- Joins the torso of an 86 g toy figure to a boot; one shape for both sides.
- Datum: hip centre, z up, x across the figure.
- Torso: 7.7 mm spherical ABS socket. A greased O-ring presses on the joint from behind, 10° above level. The leg swings 80° forward and 20° back, and twists 90° each way. Out to 8.2 mm from the centre, the opening passes a rod of up to 5 mm.
- Boot: 4.2 mm pivot along x at z −24.5, in a round room 20.9 mm across and 7.8 wide. One side bears on a pad; on the other a 7 mm O-ring presses. The inner faces stand 8.5 mm apart, and the ring needs a 1.1 mm gap.
- The boot's slot stops a 7.3 mm shank at 32° one way and 52° the other.
- Load: 90 N pull on the boot.
- 400,000 a year.

Both ends rub on ABS under load, so the leg is nylon: it wears well against ABS and is tough in a thin rod.

The top is a 7.5 mm ball. Below it the rod is only 4.7 mm, to pass the torso's opening, and at 8.7 mm from the centre it thickens to the 7.3 mm shank that the boot's slot stops. The foot is a wheel, 20.4 mm across, that fills the boot's room, so no gap shows as the ankle turns. Its hub is 7.4 mm wide, which leaves the 1.1 mm for the ring, and its 4.5 mm bore runs on the pivot. Between hub and rim the web is 1.1 mm, so that the wheel isn't a solid lump.

A stepped core pin comes up through the wheel, 3.6 mm and then 2.4 mm, and ends inside the ball. That leaves walls of 1.1 to 2.7 mm, thickest in the ball, and the O-ring runs on an unbroken face. The thin rod keeps π/4 × (4.7² − 2.35²) = 13 mm², so 90 N gives 7 MPa.

CAD program (build123d, mm):

```python
"""Leg. Origin at the hip ball's centre. The wheel at its foot is the ankle."""

import math
from build123d import *

CORE_DRAFT = 0.55
PLAY = 0.15
BOSS_D = 4.2
LEG_L = 24.5
HIP_BALL_D = 7.5
CORE_PIN_D = 2.4
STOUT_PIN_D = 3.6
LEG_D, LEG_COLLAR_D, LEG_COLLAR_TOP = 4.7, 7.4, 8.7
WHEEL_R, WHEEL_W, WHEEL_HUB_D = 10.2, 7.4, 7
TREAD_W, TREAD_PROUD = 3.4, 0.25


def post(plane, at, d, start, end, draft=0.0):
    """A round post or hole, d across at start; with draft it narrows toward the end."""
    base, length = Plane(plane.offset(start).from_local_coords(at), z_dir=plane.z_dir * (end - start)), abs(end - start)
    if not draft:
        return Solid.make_cylinder(d / 2, length, base)
    return Solid.make_cone(d / 2, d / 2 - length * math.tan(math.radians(draft)), length, base)


def ball(at, d, poles=(0, 1, 0)):
    return Plane(at, z_dir=poles) * Solid.make_sphere(d / 2)


def leg_core():
    """A stepped pin. It comes up through the wheel, where the mould's halves steady it, and ends inside the ball: the hip's O-ring runs on an unbroken face."""
    step = -LEG_COLLAR_TOP - 2.8
    return post(Plane.XY, (0, 0), STOUT_PIN_D, -LEG_L - WHEEL_R - 1, step, CORE_DRAFT) + post(Plane.XY, (0, 0), CORE_PIN_D, step, 1.4, CORE_DRAFT)


w = WHEEL_W / 2
with BuildPart() as leg:
    with BuildSketch(Plane.XZ.shift_origin((0, 0, -LEG_L))):
        # Hub, web and rim
        bore, hub, web = BOSS_D / 2 + PLAY, WHEEL_HUB_D / 2, 0.55
        rim = WHEEL_R - TREAD_PROUD
        half = ((w, bore + 0.04), (w, hub), (web, hub + 0.1), (web, rim - 1.2), (w, rim - 1.1), (w, rim - 0.25), (TREAD_W / 2 + 0.15, rim), (TREAD_W / 2, WHEEL_R - 0.03))
        Polygon((0, bore), *half, (0, WHEEL_R), *[(-x, r) for x, r in reversed(half)], align=None)
    revolve(axis=Axis((0, 0, -LEG_L), (1, 0, 0)))
    with BuildSketch(Plane.YZ):
        r, low = LEG_COLLAR_D / 2 - 0.05, -LEG_L + WHEEL_R - 1.7
        Polygon((0, -2), (LEG_D / 2, -2), (LEG_D / 2, -LEG_COLLAR_TOP), (r, -LEG_COLLAR_TOP - 1.3), (r, low), (0, low - 0.1), align=None)
    revolve(axis=Axis.Z)
    add(ball((0, 0, 0), HIP_BALL_D, (0, 0, 1)))
    add(leg_core(), mode=Mode.SUBTRACT)

result = leg.part
```
